This housing carries the motor and two gear stages that turn a vacuum robot's brush roller. Datum: the motor's shaft and its mounting face, x toward the roller, z into the gears, mm. The motor has a boss 10 across and 2 high, and two M2.5 threads at y=±8. A step gear, tip radius 14.8, turns at x=18.6 on a fixed pin, 2 across and 12 long. The output gear, tip radius 13.4, turns at x=37.8; its journal runs in a bush 10×14×4. Gears fill z=2.3 to 10.7, and a lid closes over them; its blind seat, which ends at z=13.2, takes the pin's other end. The brush housing's end plate touches this part at z=0. It has a round hole, 17.2 across, right through its wall of about 4 mm at x=37.8, behind which the roller's felt washer turns from z=-4.5, and pilots for 2.2 screws at (24,±20.2). Output torque peaks at 0.1 N m. Hair and fine dust are all around. Make 500,000 a year.

The gears mesh properly only if three shafts keep their distances while the motor warms up, so I choose PA6 with 30 % glass, injection moulded. One piece then holds the motor, the bush and the pin's foot; the lid, which fits into its mouth, keeps the pin upright.

It is a cup 11 mm high, with a 2 mm floor and 1.6 mm walls that follow the gears about 1 mm off their tips. The motor's boss centres in a 10.1 mm hole. The pin slips into a blind hole, only 1.15 mm deep, in a low pad that carries the step gear. The lid's blind seat over its other end leaves it 0.2 mm of play, so it cannot work its way out.

On the output axis a round spigot, 17 mm across and 4 mm long, fits the brush housing's hole and centres the drive on the roller. The 14 mm bush is pressed into it from the gear side.

Two long screws pass through lid and case into the brush housing at (24, ±20.2). A third, near the motor, holds the lid alone, so the gearbox can be closed on the bench.

The model, in OpenSCAD:

```openscad
// Roller gear case.

$fn = 192;
eps = 0.01;

DRAFT = 0.6;
SMALL_PILOT = 1.75;  // for thread-forming screws 2.2
SMALL_CLEAR = 2.4;
SMALL_BOSS = 4.6;
PRESS = 0.05;
ROLLER_STAGES = [[0.6, 14, 48], [0.8, 16, 32]];  // 6.9:1
CASE_FLOOR = 2;
CASE_TOP = 11;
CASE_WALL = 1.6;
PIN_D = 2;
PIN_FOOT = 1;
GEAR_FOOT = 2.3;

function stage_span(stage) = stage[0] * (stage[1] + stage[2]) / 2;

// Distance of each shaft from the motor's.
ROLLER_MID = stage_span(ROLLER_STAGES[0]);
ROLLER_SPAN = ROLLER_MID + stage_span(ROLLER_STAGES[1]);
ROLLER_HULL = [[0, 13], [ROLLER_MID, 17.4], [ROLLER_SPAN, 16]];
ROLLER_SCREWS = [[24, 20.2], [24, -20.2], [2, 15]];  // the first two reach the brush housing
MOTOR_BOSS = 10;
MOTOR_SCREWS = [8, 2.5];  // distance from the shaft, thread
DECK_PILOT = 17;
BUSH_D = 14;  // sintered bush 10 x 14 x 4
BUSH_LENGTH = 4;

// Round, d across at the height root, narrowing by the draft toward the height tip.
module taper(at, root, tip, d, draft = DRAFT) {
    h = abs(tip - root);
    translate([at[0], at[1], root])
        rotate([tip > root ? 0 : 180, 0, 0])
            cylinder(h = h, r1 = d / 2, r2 = d / 2 - h * tan(draft));
}

// Round boss, d across at its tip.
module boss(at, root, tip, d, draft = DRAFT) {
    taper(at, root, tip, d + 2 * abs(tip - root) * tan(draft), draft);
}

// A belt drawn round circles [x, radius] that lie in a row along x.
module belt(circles, root, tip, inset = 0, draft = DRAFT) {
    for (i = [0 : len(circles) - 2])
        hull()
            for (c = [circles[i], circles[i + 1]])
                taper([c[0], 0], root, tip, 2 * (c[1] - inset), draft);
}

// Cup with the bosses for the lid's screws.
module gear_case(circles, screws) {
    difference() {
        union() {
            belt(circles, 0, CASE_TOP);
            for (at = screws)
                hull()
                    for (y = [at[1], 0.7 * at[1]])
                        taper([at[0], y], 0, CASE_TOP, SMALL_BOSS + 0.6);
        }
        belt(circles, CASE_TOP + eps, CASE_FLOOR, CASE_WALL, 1);
    }
}

// Grips the bush over its last 3 mm; the rest is relieved, and leads it in.
// A gear or hub keeps the bush on its shoulder.
module bush_bore(mouth, end) {
    seat = mouth - BUSH_LENGTH;
    relief = seat + 3.2;
    grip = (BUSH_D - PRESS) / 2;
    relieved = (BUSH_D + 0.55) / 2;
    bore = 10.6 / 2;
    rotate_extrude()
        polygon([
            [0, end - eps],
            [bore, end - eps],
            [bore + (seat - end) * tan(DRAFT), seat],
            [grip, seat],
            [grip, relief - 0.3],
            [grip + 0.3, relief],
            [relieved + (mouth + eps - relief) * tan(1), mouth + eps],
            [0, mouth + eps]
        ]);
}

difference() {
    union() {
        gear_case(ROLLER_HULL, ROLLER_SCREWS);
        boss([ROLLER_MID, 0], CASE_FLOOR - eps, GEAR_FOOT - 0.15, 5, 0);
        boss([ROLLER_SPAN, 0], eps, -4, DECK_PILOT - 0.05);  // spigot for the brush housing's hole
    }

    // the lid's own screw
    taper(ROLLER_SCREWS[2], CASE_TOP + eps, CASE_TOP / 2 - eps, SMALL_PILOT);
    boss(ROLLER_SCREWS[2], -eps, CASE_TOP / 2, 2);

    // screws to the brush housing
    for (i = [0, 1])
        boss(ROLLER_SCREWS[i], CASE_TOP + eps, -eps, SMALL_CLEAR);

    // motor's seat
    boss([0, 0], -eps, CASE_FLOOR + eps, MOTOR_BOSS + 0.1, 0);
    for (side = [-1, 1])
        boss([0, side * MOTOR_SCREWS[0]], -eps, CASE_FLOOR + eps, MOTOR_SCREWS[1] + 0.25, 0);

    // gear pin
    boss([ROLLER_MID, 0], CASE_TOP, PIN_FOOT, PIN_D + 0.05, 0);

    translate([ROLLER_SPAN, 0, 0])
        bush_bore(CASE_FLOOR, -4);
}
```
